- The single strut between one landing skid and a drone's body, leaning outward by 13°.
- Datum: the skid's axis, measured along the leg.
- Lower fitting: round bore of 20.1, seat at 9, mouth at 29, M3 cross screw at 20. The leg is also glued into it.
- Upper fitting: the same bore, mouth at 267.1, seat at 299.1, M3 cross screw at 281.1. Both screws are parallel.
- Hard landing: 330 N upright at the skid. At worst all of it comes on one end of the skid, 206 ahead of the leg or behind it.
- Stones, wet grass, sun.
- It has to be replaceable in the field. 120 a year.

Both fittings have round bores in line, so a plain tube does it: 20 x 1, sawn to 290.1 so that it rests on both seats. Two 3.1 cross holes are drilled in one jig, which keeps them parallel, and the tube is anodised.

Landing level, the 330 N acts 60 off the tube at the upper fitting's mouth. That is 20 N m, or 73 MPa on a section modulus of 270 mm³. Landing on one skid end is much worse: 330 N at 206 adds about 245 MPa of bending the other way, together some 260 MPa. That is next to the yield of 6061-T6, so I take 7075-T6, which has a good margin at the same weight.

Both holes lie inside the fittings, where these share the bending, so the free length has no weak section. A bent leg comes off the body, with its skid, by undoing the upper screw. As the lower fitting is glued on, the spare is a leg with that fitting already in place.

CAD program (CadQuery, mm):

```python
"""Leg. Its lower end is z = 0, 9 up the leg from the skid's axis."""

import math
import cadquery as cq

BELLY_Z = 314
WALL = 1.2
DECK_Z = BELLY_Z + WALL
SKID_Z = 14
LEG_D = 20
LEG_WALL = 1
SPLAY = 13
LEG_SPAN = (DECK_Z - SKID_Z) / math.cos(math.radians(SPLAY))
LEG_FOOT = 9
LEG_HEAD = 10
LEG_PIN = 28
TEE_PIN = 20
LEG_L = LEG_SPAN - LEG_FOOT - LEG_HEAD


def tube(d, wall, length):
    return cq.Workplane("XY").circle(d / 2).circle(d / 2 - wall).extrude(length)


pins = (
    cq.Workplane("YZ")
    .pushPoints([(0, TEE_PIN - LEG_FOOT), (0, LEG_L + LEG_HEAD - LEG_PIN)])
    .circle(1.55)
    .extrude(LEG_D, both=True)
)
leg = tube(LEG_D, LEG_WALL, LEG_L).cut(pins)

result = leg
```
